A folding music desk hangs on one upright member. From a datum midway between its two lower pivots, the pivots of the shelf halves are 7 mm to each side, and those of the folding strips are 7 mm to each side and 205 mm higher. All take 2.5 mm rivets. The shelves' back plane must lie 10 mm in front of the plane where the upper strips stack, so that the links can shut over one another. A cast bracket 12.5 mm wide sits behind the foot, held by two 3 mm rivets 14 and 23 mm below the datum. Leaning music pushes back with 10 N, at worst 262 mm above the datum. The member is seen by the audience, handled with damp hands and made 30,000 times a year.

The two planes 10 mm apart could be joined by spacers, but one step in the sheet does it without extra pieces. The step rises at 45° and begins 8 mm above the lower pivots, so their holes stay on flat metal.

The section is 25 × 2 mm in S355. The weakest place under the leaning load is the lower pair of holes: 10 N × 262 mm over 13 mm³ is 200 MPa, against 355.

At 30,000 a year a progressive die pierces, trims and bends it. The pivot holes are 2.7 mm and the bracket's 3.2 mm. Below the pivots the strip narrows to 13 mm, about the width of the bracket.

The top ends in a pierced lyre with rounded corners throughout, which the die forms in the same run. Edges are brushed and the piece is nickel-plated.

The model, in CadQuery:

```python
"""Spine. The foot lies on z = 0, and the rest steps back from it."""

from math import radians, sin, tan
import cadquery as cq

def tand(angle): return tan(radians(angle))


CRANK_R = 3
EYE = 2.7
SPAN = 205
PIVOT_X = 7
STRIP_T = 1.5
WAVE_GAP = 0.7
HEAD_ROOM = 3.3                             # two rivets pass each other as the desk shuts
STEP = WAVE_GAP + 4 * STRIP_T + HEAD_ROOM   # from the spine's face to the ledge's back
SPINE_W, SPINE_T, STEP_Y, STEP_ANGLE, TAIL_W, TAIL_Y = 25, 2, 8, 45, 13, -28
SPINE_FOOT = [(TAIL_W / 2, TAIL_Y, 3), (TAIL_W / 2, -19, 5), (SPINE_W / 2, -10, 5)]
LYRE = [(SPINE_W / 2, 11, 1.5), (9, 12.5, 1.5), (5.5, 22.5, 1.5), (11.5, 26.5, 5), (11, 46, 12), (12.5, 53, 1.5), (5, 57, 12)]
LYRE_WINDOW = [(1.5, 27, 2), (8.5, 28.5, 3.5), (8, 46, 10), (8.5, 51.5, 1.2), (1.2, 55, 1.2), (1.5, 50, 1), (3.5, 46.5, 2), (1.5, 43, 2)]
LYRE_DROP = [(0, 10.5, 1), (3.6, 23.5, 2.6), (-3.6, 23.5, 2.6)]
TAIL_EYE = 3.2
TAIL_RIVETS = (-14, -23)


def rounded(corners, plane="XY"):
    """A closed outline from a list of (x, y, corner radius)."""
    outline = cq.Workplane(plane)
    points = [cq.Vector(x, y) for x, y, _ in corners]
    for i, (_, _, r) in enumerate(corners):
        corner = points[i]
        back = (points[i - 1] - corner).normalized()
        ahead = (points[(i + 1) % len(points)] - corner).normalized()
        half = back.getAngle(ahead) / 2
        start = corner + back * (r / tan(half))
        outline = outline.lineTo(start.x, start.y) if i else outline.moveTo(start.x, start.y)
        if r:
            middle = corner + (back + ahead).normalized() * (r / sin(half) - r)
            end = corner + ahead * (r / tan(half))
            outline = outline.threePointArc((middle.x, middle.y), (end.x, end.y))
    return outline.close()


def mirrored(corners):
    return [(-x, y, r) for x, y, r in corners]


def raised(corners, dy):
    return [(x, y + dy, r) for x, y, r in corners]


def cranked(start, kink, end, rise, angle, t):
    """Side view of a strip that steps up by rise, beginning at kink."""
    top, shift = kink + rise / tand(angle), t * tand(angle / 2)
    return rounded([(start, 0, 0), (kink, 0, CRANK_R + t), (top, rise, CRANK_R), (end, rise, 0), (end, rise + t, 0),
                    (top - shift, rise + t, CRANK_R + t), (kink - shift, t, CRANK_R), (start, t, 0)], "YZ")


edge, window = SPINE_FOOT + raised(LYRE, SPAN), raised(LYRE_WINDOW, SPAN)
height = STEP + SPINE_T

strip = cranked(TAIL_Y, STEP_Y, 2 * SPAN, STEP, STEP_ANGLE, SPINE_T).extrude(SPINE_W, both=True)
eyes = (
    cq.Workplane("XY", origin=(0, SPAN / 2, 0))
    .rarray(2 * PIVOT_X, SPAN, 2, 2)
    .circle(EYE / 2)
    .extrude(height)
)
tail_eyes = (
    cq.Workplane("XY")
    .pushPoints([(0, y) for y in TAIL_RIVETS])
    .circle(TAIL_EYE / 2)
    .extrude(height)
)
outline = (
    rounded(edge + mirrored(edge)[::-1]).extrude(height)
    .cut(rounded(window).extrude(height))
    .cut(rounded(mirrored(window)).extrude(height))
    .cut(rounded(raised(LYRE_DROP, SPAN)).extrude(height))
    .cut(eyes)
    .cut(tail_eyes)
)

result = strip.intersect(outline)
```
